Closing a mobile robot's cabinet from above, this cover also holds a sloping touch screen. From the cabinet's centre, x forward and y left, the top is level to x 233, then rolls over a 120 mm radius into a 45° slope. A trim frame surrounds it, with a ledge 4 mm down that starts 18 mm inside the cabinet's outline: sides y ±270, rear x −520 with 90 mm corners, front edge bowed to a 1000 mm radius, with 168 mm corners and its middle 288 mm down the slope. Through it pass the arm's foot (165 mm, at −158, 0) and a mast (60 mm, at 190, 0), which must not load it; rubber collars bonded under the cover close round both. It also takes a stop button (22 mm neck, at 205, 172), two 16 mm cable fittings (150, −112 and 200, −150) and two hoses (46 mm ways at −142, −212 and −198, −168), under a duct bonded on top. The screen's body is 170 × 292 mm under a 180 × 302 mm bezel, centred 136 mm down the slope. Clamps under the sheet hold it, and two steel stays on the frame bear under them. M4 standoffs wait at (−245, ±60), (−40, ±110) and (215, ±75). Disinfectant settles on it. 12 a year.

Level top, roll and slope curve in one direction only, so a single flat sheet can make them. It is ABS, 4 mm thick to finish flush with the trim. The laser cuts the outline and every opening; the sheet is then bent hot over a form and painted. A mould would have only 12 covers a year to pay for it.

The edge runs 18.3 mm inside the cabinet's outline. That leaves 0.3 mm to the trim and lets the sheet rest on the ledge, where it is bonded.

The foot's hole is 168 mm and the mast's 61, so neither touches the cover. The collars shut the gaps, 1.5 and 0.5 mm wide, against disinfectant. The screen's opening is 171 × 293 mm: 0.5 mm round the body, with 4.5 mm for the bezel to sit on. Under a dry bezel, disinfectant that runs down the slope could creep in and through the 0.5 mm gap, so the bezel is set in a bead of neutral-cure silicone all round. The clamps press the bead thin, and what comes out is smoothed off along the bezel's edge. To change the screen, the bead has to be cut. Six 4.5 mm holes take the M4 screws.

The model, in FreeCAD:

```python
"""Top cover. The origin lies on the floor under the cabinet's centre, so the level top is at z = 844."""

import math
import FreeCAD as App
import Part
from FreeCAD import Vector

HALF_WIDTH = 270
BODY_REAR = -520
REAR_R = 90
DECK, DECK_T, BROW_X, BROW_R, SLOPE = 844, 4, 233, 120, 45
TRIM_W = 18
LIP_RUN, LIP_CORNER_R, LIP_R = 288, 168, 1000  # down the slope from the brow
SCREEN = (180, 302)
SCREEN_RUN = 136
DECK_SCREWS = [(x, side * y) for x, y in ((-245, 60), (-40, 110), (215, 75)) for side in (-1, 1)]
STOP_AT = (205, 172)
DUCT = (176, 56, 26)
DUCT_WALL = 5
AIR_HOSE, THIN_HOSE, HOSE_AT = 34, 24, (-142, -212)
HOSE_PORTS = {AIR_HOSE: (HOSE_AT, -76, 28, 40, 26), THIN_HOSE: ((-198, -168), -135, 48, 48, 10)}
DECK_PLUG_AT, DECK_GLAND_AT, DECK_HOLE = (150, -112), (200, -150), 16
MAST_X = 190
MAST_D = 60
J1_X = -158
FOOT_D = 165
CLEAR = {2.5: 2.9, 3: 3.4, 4: 4.5, 5: 5.5, 6: 6.6, 8: 9, 12: 13.5}


def sin(degrees):
    return math.sin(math.radians(degrees))


def cos(degrees):
    return math.cos(math.radians(degrees))


def holes(places, d, depth):
    """Plain or tapped holes, from each place down its z."""
    return [Part.makeCylinder(d / 2, depth, place, Vector(0, 0, -1)) for place in places]


def at_height(points, z):
    return [Vector(x, y, z) for x, y in points]


BROW = Vector(BROW_X, 0, DECK - BROW_R)
SLOPE_PLANE = App.Placement(
    Vector(BROW_X + BROW_R * sin(SLOPE), 0, DECK - BROW_R * (1 - cos(SLOPE))),
    App.Rotation(Vector(0, 1, 0), SLOPE),
)
LIP_Y = HALF_WIDTH - LIP_CORNER_R
LIP_TURN = math.degrees(math.asin(LIP_Y / (LIP_R - LIP_CORNER_R)))  # where the corner runs into the lip
LIP_X = LIP_RUN - LIP_R + (LIP_R - LIP_CORNER_R) * cos(LIP_TURN)

inset = TRIM_W + 0.3
half = HALF_WIDTH - inset
rear = BODY_REAR + inset

# The level top, with two round corners behind
level = Part.makeBox(BROW_X - rear, 2 * half, DECK_T, Vector(rear, -half, DECK - DECK_T))
rear_corners = [e for e in level.Edges if abs(e.Length - DECK_T) < 0.01 and abs(e.CenterOfMass.x - rear) < 0.01]
level = level.makeFillet(REAR_R - inset, rear_corners)

# The brow
section = Part.Face(Part.makePolygon([
    Vector(BROW_X, -half, DECK - DECK_T),
    Vector(BROW_X, half, DECK - DECK_T),
    Vector(BROW_X, half, DECK),
    Vector(BROW_X, -half, DECK),
    Vector(BROW_X, -half, DECK - DECK_T),
]))
brow = section.revolve(BROW, Vector(0, 1, 0), SLOPE)

# The slope, drawn seen square to it: straight sides and a front of three arcs
r = LIP_CORNER_R - inset
middle = (90 + LIP_TURN) / 2
blend_x, blend_y = LIP_X + r * cos(LIP_TURN), LIP_Y + r * sin(LIP_TURN)
middle_x, middle_y = LIP_X + r * cos(middle), LIP_Y + r * sin(middle)
outline = Part.Wire([
    Part.LineSegment(Vector(LIP_X, -half, 0), Vector(0, -half, 0)).toShape(),
    Part.LineSegment(Vector(0, -half, 0), Vector(0, half, 0)).toShape(),
    Part.LineSegment(Vector(0, half, 0), Vector(LIP_X, half, 0)).toShape(),
    Part.Arc(Vector(LIP_X, half, 0), Vector(middle_x, middle_y, 0), Vector(blend_x, blend_y, 0)).toShape(),
    Part.Arc(Vector(blend_x, blend_y, 0), Vector(LIP_RUN - inset, 0, 0), Vector(blend_x, -blend_y, 0)).toShape(),
    Part.Arc(Vector(blend_x, -blend_y, 0), Vector(middle_x, -middle_y, 0), Vector(LIP_X, -half, 0)).toShape(),
])
slope = Part.Face(outline).extrude(Vector(0, 0, -DECK_T))

# for the screen's body; the bezel is set in silicone round it
length, width = SCREEN[0] - 9, SCREEN[1] - 9
screen = Part.makeBox(length, width, DECK_T, Vector(SCREEN_RUN - length / 2, -width / 2, -DECK_T))
screen = screen.makeFillet(3, [e for e in screen.Edges if abs(e.Length - DECK_T) < 0.01])
slope = slope.cut(screen).transformed(SLOPE_PLANE.toMatrix())

cover = level.multiFuse([brow, slope]).removeSplitter()

cutters = holes(at_height([port[0] for port in HOSE_PORTS.values()], DECK), DUCT[1] - 2 * DUCT_WALL, DECK_T)
for points, d in (([(J1_X, 0)], FOOT_D + 3), ([(MAST_X, 0)], MAST_D + 1), ([STOP_AT], 22.3), ([DECK_PLUG_AT, DECK_GLAND_AT], DECK_HOLE + 0.3), (DECK_SCREWS, CLEAR[4])):
    cutters += holes(at_height(points, DECK), d, DECK_T)

result = cover.cut(cutters)
Part.show(result)
```
